The lower run of a robot's track belt needs a surface to slide on between its wheels. The belt is 138 mm wide with nylon fabric inside, and moves at 0.4 m/s in dust.

Take x from mid-track and z from the unit's inner side. The side plates' lower edges lie 67 mm below the axle line and the belt's inside runs 75 mm below it. Four cross bars, flush with those edges and 8 mm wide, stand at x −150, −75, 0 and 75, with M4 threads at z 26 and 96. Wheels of 75 mm radius turn at x ±225, between z 46 and 130; one pair can shift 6 mm inward. The belt has two rows of teeth, 12 mm wide and 5 high, at z 52.7 and 123.5.

The track carries 180 N, sometimes on a single stair edge. Electronics lie above, between x −129 and 119, and must stay clean. We need two a year.

Acetal slides well on nylon fabric without grease, which would hold dust. Two pieces a year are simply routed from sheet. The 8 mm between plate edges and belt sets the thickness.

The body is 364 mm long, which keeps its ends about 4 mm from the wheels' rims, and 1 mm with the idler pushed in. Beside the wheels two tongues run on to x ±228, with 3 mm chamfers where the belt enters.

Two lanes, 14 mm wide and 5.5 deep, clear the teeth. Eight countersunk M4 screws sit 0.5 mm below the surface so that the belt can't touch them.

Pockets in the back save weight and leave a 1.5 mm skin, closed against dirt. Solid strips remain under the screws and at both ends of the electronics. The skin over the widest pocket is the weak place on a sharp edge, and is to be tested.

The part in build123d (millimetres):

```python
"""Belt slider. y is the unit's Z; the belt slides on the +z face."""

from build123d import *

UNIT_W = 138  # over the side plates and the belt
TOOTH_LANE_W = 14
TOOTH_LANE_H = 5.5
PLATE_T = 5
BAR_X = (-150, -75, 0, 75)
CORNER_R = 5
POCKET_R = 7
SLIDER_T, SLIDER_L, SLIDER_BODY_L, SLIDER_ENTRY = 8, 456, 364, 3
SLIDER_SCREW_Z, SLIDER_SCREW_SINK = (26, 96), 0.5  # the heads lie clear of the belt
SLIDER_SKIN, SLIDER_POCKET_Z = 1.5, ((4, 43), (62.5, 114))  # pockets in its back
SLIDER_POCKET_X = ((-178, -157), (-119, -82), (-68, -7), (7, 68), (82, 110), (122, 178))
CASE_H = 37
COVER_Z = PLATE_T + CASE_H
COVER_T = 3
AXLE_BEARING = (35, 47, 7)  # 6807
WHEEL_W = 16
WHEEL_NOSE = 1
WHEEL_WEB = 3
AXLE_FLOAT = 0.2  # at the inner bearing, for the side plate's thickness
INNER_WHEEL_Z = COVER_Z + COVER_T + AXLE_FLOAT + WHEEL_NOSE + WHEEL_W  # the faces that a pair's two wheels turn toward each other
OUTER_WHEEL_Z = UNIT_W - AXLE_BEARING[2] - WHEEL_NOSE - WHEEL_W
TOOTH_ROW_Z = (INNER_WHEEL_Z - (WHEEL_W + WHEEL_WEB) / 2, OUTER_WHEEL_Z + (WHEEL_W + WHEEL_WEB) / 2)  # the rows straddle the two webs, which guide the belt
CLEARANCE = {3: 3.4, 4: 4.5, 5: 5.5, 6: 6.6}
SUNK_HEAD = 2.24  # ISO 10642, times the thread
DOWN = (Align.CENTER, Align.CENTER, Align.MAX)
SLIDER_SCREWS = [(x, z) for x in BAR_X for z in SLIDER_SCREW_Z]


def turned(*corners):
    """Half section for a revolve about Z, from corners (diameter, z) or (diameter, z, chamfer)."""
    points = []
    for before, here, after in zip(corners[-1:] + corners[:-1], corners, corners[1:] + corners[:1]):
        at = Vector(here[0] / 2, here[1])
        points += [at + (Vector(n[0] / 2, n[1]) - at).normalized() * here[2] for n in (before, after)] if len(here) > 2 else [at]
    return Plane.XZ * Face(Wire.make_polygon(points))


def sunk(d, depth, below=0):
    """A countersunk clearance hole, down from its mouth; the head lies this far below it."""
    mouth = SUNK_HEAD * d + 2 * below
    return Solid.revolve(turned((0, 0), (mouth, 0), (CLEARANCE[d], (CLEARANCE[d] - mouth) / 2), (CLEARANCE[d], -depth), (0, -depth)), 360, Axis.Z)


def pockets(boxes):
    with BuildSketch() as outline:
        for x0, x1, y0, y1 in boxes:
            with Locations(((x0 + x1) / 2, (y0 + y1) / 2)):
                RectangleRounded(x1 - x0, y1 - y0, POCKET_R)
    return outline.sketch


SLIDER_BAY = (INNER_WHEEL_Z - WHEEL_W - 2, OUTER_WHEEL_Z + WHEEL_W + 2)
SLIDER_POCKETS = [(*along, *across) for along in SLIDER_POCKET_X for across in SLIDER_POCKET_Z]

with BuildPart() as slider:
    with BuildSketch():
        Rectangle(SLIDER_L, UNIT_W, align=(Align.CENTER, Align.MIN))
        with Locations([(end * SLIDER_L / 2, sum(SLIDER_BAY) / 2) for end in (1, -1)]):
            RectangleRounded(SLIDER_L - SLIDER_BODY_L, SLIDER_BAY[1] - SLIDER_BAY[0], CORNER_R, mode=Mode.SUBTRACT)  # for the wheels
    extrude(amount=SLIDER_T)
    extrude(pockets(SLIDER_POCKETS), SLIDER_T - SLIDER_SKIN, mode=Mode.SUBTRACT)
    chamfer([e for e in slider.edges().group_by(Axis.Z)[-1] if abs(e.center().X) > SLIDER_L / 2 - 0.01], SLIDER_ENTRY)
    with Locations([(0, z, SLIDER_T) for z in TOOTH_ROW_Z]):
        Box(SLIDER_L, TOOTH_LANE_W, TOOTH_LANE_H, align=DOWN, mode=Mode.SUBTRACT)
    with Locations([(x, z, SLIDER_T) for x, z in SLIDER_SCREWS]):
        add(sunk(4, SLIDER_T, SLIDER_SCREW_SINK), mode=Mode.SUBTRACT)

result = slider.part
```
